- The moving finger of a small air clamp. It presses a sheet on a table and takes the weld current out of it.
- Datum: the clamp's rod axis (x = 0) and the table's face (z = 0).
- Rod: 12 mm, with an M6 thread in its end. The end stands at z = 61 when open and comes down 14.
- Clamp body: reaches to x = ±28 and up to z = 46, and is 50 wide. The sheet lies beyond x = 28.
- Sheets are 0.8 to 8 thick. They slide in raised 5 above the table.
- The rod can turn in its bore; the jaw must not.
- Force at the rod: 227 N. An earth lead with an M5 eye is fixed to the jaw, away from the sheet.
- Weld spatter; 240 a year.

Current decides the material: the jaw lies in the weld circuit, so it is copper. I saw it from bar 18 wide and mill out the step, which leaves an 8 mm arm over the clamp and a 12 mm leg down to the sheet.

The leg runs 0.3 mm off the body's end face. That face keeps the jaw from turning, so the rod needs no flat or key.

The leg's tip stands 14.5 above the table when open, which clears a raised 8 mm sheet by 1.5. Closed, it would stop at 0.5, so it still presses on 0.8 mm. A 3 mm chamfer on the toe leads the sheet's edge under.

The arm is weakest at its 6.6 mm screw hole: 227 N x 33 mm on 11.4 x 8 gives about 62 MPa, which suits drawn bar. The arm runs on 28 behind the rod, and its tail has an M5 thread right through for the earth lead.

The model, in build123d:

```python
"""Clamp jaw."""

import math
from collections import namedtuple
from functools import cache
from build123d import *

CLAMP_STROKE, JAW_GAP = 14, 0.5  # the jaws grip sheet from 0.8 to 8 thick, and open 9.5 above the underside of a raised sheet
CLAMP_BODY = (56, 50, 42)
CLAMP_FOOT_T = 4
UP = (0, 0, 1)
CUT = Mode.SUBTRACT
ON_FLOOR = (Align.CENTER, Align.CENTER, Align.MIN)
THREAD_PITCH = {3: 0.5, 4: 0.7, 5: 0.8, 6: 1, 8: 1.25, 10: 1.5, 12: 1.75, 16: 2}
CLEARANCE = {3: 3.4, 4: 4.5, 5: 5.5, 6: 6.6, 8: 9, 10: 11}
COUNTERBORE = {3: 6.5, 4: 7.5, 5: 9.5, 6: 11, 8: 14, 10: 17.5}
Screws = namedtuple("Screws", "kind d length places")


def facing(way, point):
    return Location(Plane(origin=point, z_dir=way))


def screws(kind, d, length, way, points):
    """A pattern of screws whose heads bear at the points and look along way."""
    return Screws(kind, d, length, [facing(way, p) for p in points])


def side_view(y):
    """Sketch plane with x to the right and z up; it is extruded toward the front."""
    return Plane.XZ.offset(-y)


def prism(plane, outline, depth, mode=Mode.ADD, r=0):
    with BuildSketch(plane) as profile:
        Polygon(*(outline if area_of(outline) > 0 else outline[::-1]), align=None)
        if r:
            fillet(profile.vertices(), r)
    extrude(profile.sketch, amount=depth, dir=plane.z_dir, mode=mode)


def area_of(outline):
    return sum(a[0] * b[1] - b[0] * a[1] for a, b in zip(outline, [*outline[1:], outline[0]])) / 2


def places_on(part, pattern, at):
    """The screws of a pattern that reach a piece which stands at `at`, in the piece's own coordinates."""
    box = part.part.bounding_box()
    near = lambda p: all(lo - 0.5 <= v <= hi + 0.5 for v, lo, hi in zip(p, box.min, box.max))
    local = [at.inverse() * place for place in pattern.places]
    return [p for p in local if any(near(p.position - p.z_axis.direction * k) for k in range(pattern.length + 1))]


def drill(part, *patterns, at=Location(), sink=0, beyond=0, size=None):
    """Clearance holes, ISO 273 medium unless a size is given, with countersinks for countersunk screws, or counterbores `sink` deep."""
    for pattern in patterns:
        d, places = pattern.d, places_on(part, pattern, at)
        with Locations(*[p * Pos(0, 0, -pattern.length - beyond) for p in places]):
            Cylinder((size or CLEARANCE[d]) / 2, pattern.length + beyond, align=ON_FLOOR, mode=CUT)
        if pattern.kind == "sunk":
            with Locations(*[p * Pos(0, 0, -0.62 * d) for p in places]):
                Cone(d / 2, 1.12 * d, 0.62 * d, align=ON_FLOOR, mode=CUT)
        if sink:
            with Locations(*places):
                Cylinder(COUNTERBORE[d] / 2, sink, align=ON_FLOOR, mode=CUT)


def tap(part, *patterns, at=Location(), beyond=0):
    """Threads that end two pitches past the screws' tips, in holes three pitches deeper; or `beyond` the tips, through a wall."""
    for pattern in patterns:
        d, pitch, places = pattern.d, THREAD_PITCH[pattern.d], places_on(part, pattern, at)
        thread = pattern.length + (beyond or math.ceil(2 * pitch))
        for size, depth in [(d, thread)] + [(round(d - pitch, 1), thread + math.ceil(3 * pitch))] * (not beyond):
            with Locations(*[p * Pos(0, 0, -depth) for p in places]):
                Cylinder(size / 2, depth, align=ON_FLOOR, mode=CUT)


CLAMP_TOP = CLAMP_FOOT_T + CLAMP_BODY[2]
CLAMP_ROD_TOP = CLAMP_TOP + CLAMP_STROKE + 1
JAW_T = 8
JAW_SCREWS = screws("button", 6, 16, UP, [(0, 0, CLAMP_ROD_TOP + JAW_T)])
CLAMP_EARTH_SCREWS = screws("button", 5, 8, UP, [(-20, 0, CLAMP_ROD_TOP + JAW_T)])
JAW_GUIDE = CLAMP_BODY[0] / 2 + 0.3
JAW_TOE = 3


@cache
def make_clamp_jaw():
    guide, tip, top = JAW_GUIDE, CLAMP_STROKE + JAW_GAP, CLAMP_ROD_TOP + JAW_T
    with BuildPart() as jaw:
        prism(side_view(9), [(-28, top), (-28, CLAMP_ROD_TOP), (guide, CLAMP_ROD_TOP), (guide, tip), (guide + 12 - JAW_TOE, tip), (guide + 12, tip + JAW_TOE), (guide + 12, top)], 18)
        drill(jaw, JAW_SCREWS)
        tap(jaw, CLAMP_EARTH_SCREWS, beyond=2)
    return jaw.part


result = make_clamp_jaw()
```
